- Removable cover over the electronics of a 58 g camera quadcopter; 50,000 a year.
- Datum: floor, midway between the motors; nose toward −y, z up, mm.
- Stands on four seats, two a side, at z 26.4 and y ±2.6; each is 1 wide and reaches out to x ±20.2.
- Two fixed barbs at y 0 hold it: 3.1 wide, tips at x ±19.4, undersides at z 28.65, rising 13° outward and 31° toward the tail.
- Clears four arms at 45°, 11 wide, tops rising from z 29.6 at radius 26 to 31.2 at radius 31.
- A lens holder, 12.8 wide with its top at z 38.3, looks out at y −35 and tilts 30° down.
- Boards and cables reach z 39; leads and a USB socket face the rear.
- A memory card, 11 wide, ends at x 18.5, y 7, z 35.9; a fingertip pushes it home.
- 1.7 W of heat inside.
- Comes off by hand, stays on in flight; needs areas for graphics.

The cover has to flex over the barbs many times without cracking, so I mould it in polypropylene, 0.95 mm thick. A bead inside each flank hooks 0.8 mm under its barb, with 0.25 mm play in height. Two ribs inside the crown keep the flanks from spreading and letting go.

The nose overhangs at 29°. I let the mould's core leave at 31°, along that overhang, and cut the shoulder vents in the same direction. The beads slant at 31° too, to match the barbs.

The rim is notched over the arms and rests on the seats. A plain wall would hardly find them: at z 26.4 its inner face lies at about x 20.1 by the front pair and 20.2 by the rear pair, so it would overlap them by 0.1 mm at most, and the spread of moulding could let it slip past and drop onto the arms. So I thicken the foot of each flank inward to x 19.6, over both its seats. That makes the wall about 1.5 mm thick there, gives the rim 0.6 mm to stand on and stays 0.15 mm clear of the barbs' tips. The thickening runs up along the core's path and fades into the wall, so the core still draws. The lens window is 13.8 mm wide, which leaves 0.5 mm a side, and is open below so that the cover drops on over the lens. Ten shoulder vents and eight slots in each flank let the heat out, and the tail is open for leads and USB. The card slot is 14.8 mm long with a bevel round it for the fingertip. The graphics fields are sunk 0.25 mm.

CAD program (CadQuery, mm):

```python
"""Canopy."""

import math
import cadquery as cq

DRAFT = 1
SPONSON_X = 18.4
SPONSON_TOP = 26.4
CATCH_X = 18.6
CATCH_Z = 28.65
CATCH_OUT = 0.8
CATCH_ANGLE = 15
CATCH_PLAY = 0.25
BOARD_T = 0.8
CAMERA_Z = 34.2
CARD, CARD_Y = (15, 11, 0.8), 7  # micro SD
CANOPY_WALL, CANOPY_LEVELS = 0.95, (24, 31, 36.5)
CANOPY = [(-42, (14.6, 12.6, 10.2), (8.2, 40), (5.4, 43), 43.6), (-34, (17, 15.2, 12.6), (9.9, 40.3), (6.2, 43.6), 44.3),
          (-26, (19, 17.5, 14.8), (11.4, 41.2), (6.8, 45.1), 46), (-16, (20.3, 19.2, 16.7), (12.8, 42.4), (7.5, 47), 48),
          (-5, (21, 20.2, 18), (13.9, 43.1), (8.1, 48.2), 49.3), (6, (21.2, 20.4, 18.3), (14.1, 43.2), (8.3, 48.4), 49.6),
          (16, (21, 20, 17.8), (13.6, 43), (8.1, 47.9), 49.1), (25, (20.3, 18.7, 16.3), (12.6, 42.8), (7.9, 47.7), 48.8),
          (33, (18.9, 16.6, 14.1), (11.2, 42.8), (7.4, 47.9), 48.8), (42, (16.8, 14.2, 11.9), (9.5, 42.8), (6.6, 48.1), 49.1)]
CANOPY_PULL = 31  # the core leaves along the nose's overhang
FACE_FOOT, FACE_LEAN, FACE_RECESS = (-31.1, 28.6), 29, 0.3
TAIL_FOOT, TAIL_LEAN, TAIL_EDGE_Z = (27.6, 28.3), 30.5, 47.9
RIM = [(-28.6, 28.2), (-26.6, 28.4), (-24.8, 29.6), (-23, 30.6), (-15, 29.6), (-11.4, SPONSON_TOP), (11.4, SPONSON_TOP), (15, 29.6), (23, 30.9), (25.2, 30), (26.8, 28.3)]
WINDOW_W, WINDOW_RISE = 13.8, 11.2  # measured up the face
VENTS, VENT_FIRST, VENT_PITCH, VENT_X, VENT = 5, -0.9, 5.7, 6.4, (2.8, 3.6)
GILLS, GILL_FIRST, GILL_PITCH, GILL_W, GILL_LEAN = 7, -4.6, 2.9, 1.5, 27
GILL_TOP, GILL_BOTTOM = (44.7, 44.1), (39.7, 40.7)  # heights of the first and the last
PANEL_DEPTH = 0.25  # its outline from the side as (y, z), and its upper edge from above as (x, y)
PANEL = [(-33, 44.6), (-29.2, 39.1), (-11, 39.8), (-5.8, 45.8), (19.8, 45.1), (24, 48), (24, 51), (-33, 51)]
PANEL_EDGE = [(6.2, -35), (8.6, -2), (8.9, 26)]
CARD_SLOT, SCOOP_X, SCOOP_LEAN, SCOOP_BEVEL = (14.8, 2.6), 17.8, 25, 55  # a bevel round the slot lets a fingertip push the card home
CREASE, CREASE_W = [(19.5, 39), (27.3, 42.7), (34, 47)], 0.6  # line at which the tail begins, as (y, z)
BEAD_L, BEAD_H = 2.6, 0.8  # snaps under the frame's barbs
SILL_X, SILL_L = 19.6, 6  # the flanks' thicker feet, which stand on the frame's seats; their inner face, and length across the mould's pull
HOOPS, HOOP_T, HOOP_H, HOOP_FOOT_Z = (-7.3, 26.4), 0.85, 6, 35.6  # ribs inside the crown keep the flanks from spreading; y of their feet
PULL = cq.Vector(0, -math.sin(math.radians(CANOPY_PULL)), math.cos(math.radians(CANOPY_PULL)))
CATCH_RUN = cq.Vector(0, PULL.z, -PULL.y)  # barbs and beads slant with the side core that frees the beads
CATCH_RISE = math.tan(math.radians(CATCH_ANGLE))


def canopy_body(wall=0.0):
    """The canopy's untrimmed form, or the room a wall inside it."""
    sections = []
    for k, (y, widths, flank, shoulder, crown) in enumerate(CANOPY):
        half = [*zip(widths, CANOPY_LEVELS), flank, shoulder, (shoulder[0] / 2, crown - (crown - shoulder[1]) * 0.15)]
        points = [cq.Vector(x, y, z) for x, z in half + [(0, crown)] + [(-x, z) for x, z in half[::-1]]]
        steps = [0, 1, 1.85, 2.85, 3.85, 4.5, 5.1]
        steps += [2 * steps[-1] - s for s in steps[-2::-1]]
        outer = cq.Edge.makeSpline(points, parameters=steps)
        y += wall * ((k == len(CANOPY) - 1) - (k == 0))
        points = [cq.Vector(p.x, y, p.z) + outer.tangentAt(s, mode="parameter").cross(cq.Vector(0, 1, 0)) * wall
                  for p, s in zip(points, steps)]
        sections.append(cq.Wire.assembleEdges([cq.Edge.makeSpline(points, parameters=steps), cq.Edge.makeLine(points[-1], points[0])]))
    return cq.Workplane(obj=cq.Solid.makeLoft(sections))


def face_plane(depth=0.0):
    """The overhanging plane of the nose, so far inside its rim; its normal points out."""
    lean = math.radians(FACE_LEAN)
    normal = cq.Vector(0, -math.cos(lean), -math.sin(lean))
    return cq.Plane(cq.Vector(0, *FACE_FOOT) - normal * depth, (1, 0, 0), normal)


def along(foot, lean, z):
    return foot[0] + (z - foot[1]) * math.tan(math.radians(lean)), z


def canopy_vents():
    """Five vents along each shoulder, cut along the mould's pull."""
    outline = cq.Face.makeFromWires(cq.Workplane().rect(*VENT).val())
    outline = outline.fillet2D(0.3, outline.Vertices())
    vent = cq.Solid.extrudeLinear(outline, PULL * 6)
    middle = VENT_FIRST + VENT_PITCH * (VENTS - 1) / 2 + 3 * math.tan(math.radians(CANOPY_PULL))
    return (
        cq.Workplane("XY", origin=(0, middle, CANOPY[5][4] - 4))
        .rarray(2 * VENT_X, VENT_PITCH, 2, VENTS)
        .eachpoint(lambda loc: vent.moved(loc), useLocalCoordinates=True)
    )


def canopy_gills(stock):
    """Slanted cooling slots through both flanks, narrower by stock on each side; the last one is a small triangle."""
    gills = cq.Workplane("YZ", origin=(-SPONSON_X, 0, 0))
    for k in range(GILLS):
        top, bottom = (a + (b - a) * k / (GILLS - 1) for a, b in (GILL_TOP, GILL_BOTTOM))
        length = (top - bottom) / math.cos(math.radians(GILL_LEAN))
        gills = (
            gills.moveTo(*along((GILL_FIRST + k * GILL_PITCH, top), GILL_LEAN, (top + bottom) / 2))
            .slot2D(length + 0.3 - 2 * stock, GILL_W - 2 * stock, 90 - GILL_LEAN)
        )
    return (
        gills.center(GILL_FIRST + GILLS * GILL_PITCH, GILL_TOP[1] - 0.1)
        .polyline([(-1, 0), (-1.8, -1.9), (-1.1, -2), (1.3, 0)])
        .close()
        .extrude(2 * SPONSON_X)
    )


def hoop(y):
    """A rib inside the crown, drafted along the mould's pull."""
    return (
        cq.Workplane(cq.Plane((0, y, HOOP_FOOT_Z), (1, 0, 0), PULL))
        .rect(3 * SPONSON_X, HOOP_T)
        .extrude(SPONSON_X, taper=-DRAFT / 2)
        .cut(canopy_body(CANOPY_WALL).translate(PULL * -HOOP_H))
    )


def bead():
    """The bead in the canopy's wall on the +x side, with a lead-in below."""
    inner, outer = CATCH_X + CATCH_OUT - BEAD_H, CATCH_X + 3
    top = CATCH_Z - CATCH_PLAY + (inner - CATCH_X) * CATCH_RISE
    corners = [(inner, top), (inner, top - 0.4), (outer, top - 5), (outer, top + (outer - inner) * CATCH_RISE)]
    run = CATCH_RUN * (BEAD_L / 2 / CATCH_RUN.y)
    outline = cq.Wire.makePolygon([cq.Vector(x, 0, z) - run for x, z in corners], close=True)
    return cq.Workplane(obj=cq.Solid.extrudeLinear(cq.Face.makeFromWires(outline), run * 2))


def sills():
    """The thicker feet of both flanks, drafted along the mould's pull; they fade into the wall above."""
    height = 12
    spread = 2 * height * math.tan(math.radians(DRAFT / 2))
    sill = (
        cq.Workplane(cq.Plane(cq.Vector(SILL_X + 3 / 2, 0, SPONSON_TOP) - PULL * 3, (1, 0, 0), PULL))
        .rect(3, SILL_L)
        .workplane(offset=height)
        .rect(3 + spread, SILL_L + spread)
        .loft()
    )
    return sill.union(sill.mirror("YZ"))


TAIL_EDGE = along(TAIL_FOOT, TAIL_LEAN, TAIL_EDGE_Z)
CARD_Z = CAMERA_Z + BOARD_T + 0.5


def make_canopy(gill_stock=0.0):
    high = CANOPY[5][4] + 2

    # the shallow fields for the graphics, and the tail's creases
    other = [(-x, y) for x, y in PANEL_EDGE[::-1]]
    between = (
        cq.Workplane("XY")
        .moveTo(*PANEL_EDGE[0])
        .threePointArc(*PANEL_EDGE[1:])
        .lineTo(*other[0])
        .threePointArc(*other[1:])
        .close()
        .extrude(high)
    )
    crease = (
        cq.Workplane("YZ", origin=(PANEL_EDGE[0][0], 0, 0))
        .moveTo(*CREASE[0])
        .threePointArc(*CREASE[1:])
        .offset2D(CREASE_W / 2)
        .extrude(SPONSON_X)
    )
    skin = (
        cq.Workplane("YZ", origin=(-SPONSON_X, 0, 0))
        .polyline(PANEL)
        .close()
        .extrude(2 * SPONSON_X)
        .edges("|X")
        .fillet(1.2)
        .cut(between)
        .union(crease)
        .union(crease.mirror("YZ"))
        .cut(canopy_body(PANEL_DEPTH))
    )

    room = (
        canopy_body(CANOPY_WALL)
        .cut(cq.Workplane(face_plane(FACE_RECESS + CANOPY_WALL)).rect(200, 200).extrude(100))
        .cut(bead())
        .cut(bead().mirror("YZ"))
    )
    for y in HOOPS:
        room = room.cut(hoop(y))
    room = room.cut(sills())
    recess = canopy_body(CANOPY_WALL - 0.1).intersect(
        cq.Workplane(face_plane(FACE_RECESS)).rect(200, 200).extrude(100)
    )

    # nose, rim with its notches for the arms, open tail
    profile = (
        cq.Workplane("YZ", origin=(-2 * SPONSON_X, 0, 0))
        .polyline([FACE_FOOT, *RIM, TAIL_FOOT, TAIL_EDGE, along(TAIL_EDGE, -CANOPY_PULL, high), along(FACE_FOOT, -FACE_LEAN, high)])
        .close()
        .extrude(4 * SPONSON_X)
    )
    card_slot = (
        cq.Workplane("YZ")
        .center(CARD_Y, CARD_Z + CARD[2] / 2)
        .slot2D(*CARD_SLOT)
        .extrude(2 * SPONSON_X)
    )
    lean = math.radians(SCOOP_LEAN)
    scoop = (
        cq.Workplane(cq.Plane((SCOOP_X, CARD_Y, CARD_Z + CARD[2] / 2), (0, 1, 0), (math.cos(lean), 0, math.sin(lean))))
        .slot2D(CARD_SLOT[0] - 0.4, CARD_SLOT[1] + 0.4)
        .extrude(1.2, taper=-SCOOP_BEVEL)
    )
    # lens window, open below
    window = (
        cq.Workplane(face_plane(2))
        .center(0, WINDOW_RISE - 16 / 2)
        .placeSketch(cq.Sketch().rect(WINDOW_W, 16).vertices().fillet(1.2))
        .extrude(4)
    )
    return (
        canopy_body()
        .intersect(profile)
        .cut(room)
        .cut(recess)
        .cut(skin)
        .cut(canopy_vents())
        .cut(canopy_gills(gill_stock))
        .cut(card_slot)
        .cut(scoop)
        .cut(window)
    )


result = make_canopy()
```
